A small toy motor drives its gear train through this worm, at up to 9,400 rpm and with 2.7 mN m when stalled. Its wheel is nylon, with 20 straight teeth of module 0.5 and 20° pressure angle, must turn once for every 20 turns of the motor, and crosses the motor's axis at right angles 7.5 mm away. Measured along the motor's axis from the level of the wheel's centre, the knurled 2 mm shaft ends 1.5 mm beyond it, and the motor's boss begins 5.9 mm on the near side; the yearly need is 100,000.

One turn per tooth means a single start, with a lead of 1.57 mm. The wheel's pitch radius is 5 mm, so 7.5 mm between axes leaves the worm a pitch diameter of 5 and an outside of 6. The thread is right-handed.

Acetal runs well against nylon, and the worm can be moulded with its thread finished. The mould parts through the axis, and a slide forms the bore.

The bore is 1.96 mm, pressed on the 2 mm knurled shaft over about 6.5 mm. The thread's root is 3.75 mm across, which leaves a 0.9 mm wall round the bore.

The wheel's teeth cross the worm's outside over about 3.2 mm each way. The worm runs from 3 mm beyond the wheel's centre, just short of that, to 5 mm on the motor's side, where it stays 0.9 mm clear of the boss. The far end is closed, 1.2 mm thick.

The model, in build123d:

```python
"""Worm."""

import math
from build123d import *

MODULE = 0.5
BACKLASH = 0.1
WORM_D = 5
WORM_L = 8


def wire(points, z=0.0):
    """A closed outline of lines, rounded where a corner has a radius."""
    spots, corners = [Vector(p[0], p[1], z) for p in points], []
    for before, p, after, given in zip(spots[-1:] + spots, spots, spots[1:] + spots[:1], points):
        if len(given) < 3:
            corners.append([p])
            continue
        a, b, r = (before - p).normalized(), (after - p).normalized(), given[2]
        half = math.acos(a.dot(b)) / 2
        corners.append([p + a * (r / math.tan(half)), p + (a + b).normalized() * (r / math.sin(half) - r), p + b * (r / math.tan(half))])
    edges = []
    for corner, following in zip(corners, corners[1:] + corners[:1]):
        edges += [Edge.make_three_point_arc(*corner)] if len(corner) > 1 else []
        edges.append(Edge.make_line(corner[-1], following[0]))
    return Wire(edges)


def post(x, y, d, z0, z1, draft=0.0):
    """A round boss, pin or hole that is d across at z0 and narrows by its draft toward z1."""
    base, length = Plane((x, y, z0), x_dir=(1, 0, 0), z_dir=(0, 0, z1 - z0)), abs(z1 - z0)
    if not draft:
        return Solid.make_cylinder(d / 2, length, base)
    return Solid.make_cone(d / 2, d / 2 - length * math.tan(math.radians(draft)), length, base)


WORM_LOW, WORM_BORE = -3, 1.96  # pressed on the knurl of the motor's shaft


def worm_blank():
    """A single right-hand start; z = 0 is level with the worm wheel's shaft."""
    lead, slope = math.pi * MODULE, math.tan(math.radians(20))
    wide = lambda r: lead / 4 + BACKLASH + (r - WORM_D / 2) * slope
    root, top = WORM_D / 2 - 1.25 * MODULE, WORM_D / 2 + MODULE + 0.1
    section = Plane.XZ * Face(wire([(root, -wide(root)), (top, -wide(top)), (top, wide(top)), (root, wide(root))]))
    groove = Solid.sweep(section, Wire([Edge.make_helix(lead, lead, WORM_D / 2)]), is_frenet=True)
    with BuildPart() as worm:
        add(Rot(0, 0, 90) * post(0, 0, WORM_D + 2 * MODULE, WORM_LOW, WORM_LOW + WORM_L))
        for k in range(-3, 4):
            add(Pos(0, 0, k * lead) * groove, mode=Mode.SUBTRACT)
    return worm.part


def worm_bore():
    return post(0, 0, WORM_BORE, WORM_LOW + 1.2, WORM_LOW + WORM_L + 1)


with BuildPart() as worm:
    add(worm_blank())
    add(worm_bore(), mode=Mode.SUBTRACT)

result = worm.part
```
